A crawler's rubber belt sags between its front and rear wheels, 1,008 mm apart. Please design the support on which its upper run slides; two stand side by side in each of the two tracks, so 240 a year.

Heights are from the top of the frame's upper plate, lengths from the front wheel's axle, widths from the belt's middle.

- The belt's flat inner face runs at a height of 30.2 mm and weighs 9.4 kg/m.
- Guide horns hang from it, between 15 and 33 mm from the middle on both sides.
- The frame's side plates stand at 92 mm.
- The plate below has windows up to 47 mm from the middle, at lengths 228 to 558 and 608 to 722. It ends at 759.

The belt runs both ways, under water, with silt and grit on it.

Rubber with grit on it would soon rub paint off a sliding face, and bare mild steel would then rust. So the skid is 304 stainless, 4.76 mm thick, laser-cut and bent, and left unpainted.

It is a strip 30 mm wide, centred 65 mm from the belt's middle. That puts it between 50 and 80 mm: 17 mm clear of the horns, 12 mm inside the side plates, and on solid plate beside the windows.

The flat top is 300 mm long and lies midway between the wheels, level with the belt's inner face. It cuts the free span from 1,008 mm to 354 at each end.

Both ends ramp down over 65 mm to the plate, where they are welded. The belt runs in either direction, so neither end may offer it an edge. The ramps are also the legs, so one bent strip does the whole job.

The part in build123d (millimetres):

```python
"""Track skid.

x runs across from the strip's own middle, y rearward and z up from the ground.
The front wheel's axle is at y = 456, the top of the frame's upper plate at z = 269.76.
"""

from functools import cache
from math import radians, sin, tan
from build123d import *

T5 = 4.76
X, Y, Z = Vector(1, 0, 0), Vector(0, 1, 0), Vector(0, 0, 1)
WHEEL_Z = 170
BELT_IN = 130
WEB_Z = (141, 265)
SKID_W = 30
SKID_Y = (810, 1110)
SKID_RAMP = 65


def on(origin=(0, 0, 0), z=Z, x=None):
    """A place whose z axis points along z."""
    z = Vector(z).normalized()
    return Location(Plane(origin, x_dir=x or (X if abs(z.X) < 0.9 else Y), z_dir=z))


def across(x, y=0, z=0):
    """The place of a plate that is drawn as seen from the side, and whose thickness runs from x to the right."""
    return on((x, y, z), X, Y)


def outline(corners):
    """A face through corners (x, y), rounded where a radius follows."""
    if sum(a[0] * b[1] - a[1] * b[0] for a, b in zip(corners, [*corners[1:], corners[0]])) < 0:
        corners = corners[::-1]
    points, runs = [Vector(*c[:2]) for c in corners], []
    for k, corner in enumerate(corners):
        p = points[k]
        a, b = (points[k - 1] - p).normalized(), (points[(k + 1) % len(points)] - p).normalized()
        r, half = corner[2] if len(corner) > 2 else 0, radians(a.get_angle(b)) / 2
        runs.append((p + a * (r / tan(half)), p + (a + b).normalized() * (r / sin(half) - r), p + b * (r / tan(half))) if r else (p,))
    edges = []
    for run, following in zip(runs, runs[1:] + runs[:1]):
        if len(run) == 3:
            edges.append(Edge.make_three_point_arc(*run))
        if (following[0] - run[-1]).length > 1e-6:
            edges.append(Edge.make_line(run[-1], following[0]))
    return Face(Wire(edges))


def shifted(line, by):
    """The open line moved to its left."""
    points = [Vector(*p[:2]) for p in line]
    lefts = [Z.cross(b - a).normalized() for a, b in zip(points, points[1:])]
    moves = [lefts[0], *[(a + b) / (1 + a.dot(b)) for a, b in zip(lefts, lefts[1:])], lefts[-1]]
    return [tuple(p + m * by)[:2] for p, m in zip(points, moves)]


def folded(line, t, r):
    """The section of sheet that lies to the left of line, bent with inner radius r."""
    turns = [(b[0] - a[0]) * (c[1] - b[1]) - (b[1] - a[1]) * (c[0] - b[0]) for a, b, c in zip(line, line[1:], line[2:])]
    near = [0, *[r + t * (turn > 0) for turn in turns], 0]
    far = [0, *[r + t * (turn < 0) for turn in turns], 0]
    return outline([(*p, k) for p, k in zip(line, near)] + [(*p, k) for p, k in zip(shifted(line, t), far)][::-1])


@cache
def make_track_skid():
    foot, top = WEB_Z[1] + T5, WHEEL_Z + BELT_IN - T5
    line = [(SKID_Y[0] - SKID_RAMP, foot), (SKID_Y[0], top), (SKID_Y[1], top), (SKID_Y[1] + SKID_RAMP, foot)]
    with BuildPart() as part:
        extrude(across(0) * folded(line, T5, 8), amount=SKID_W / 2, both=True)
    return part.part


result = make_track_skid()
```
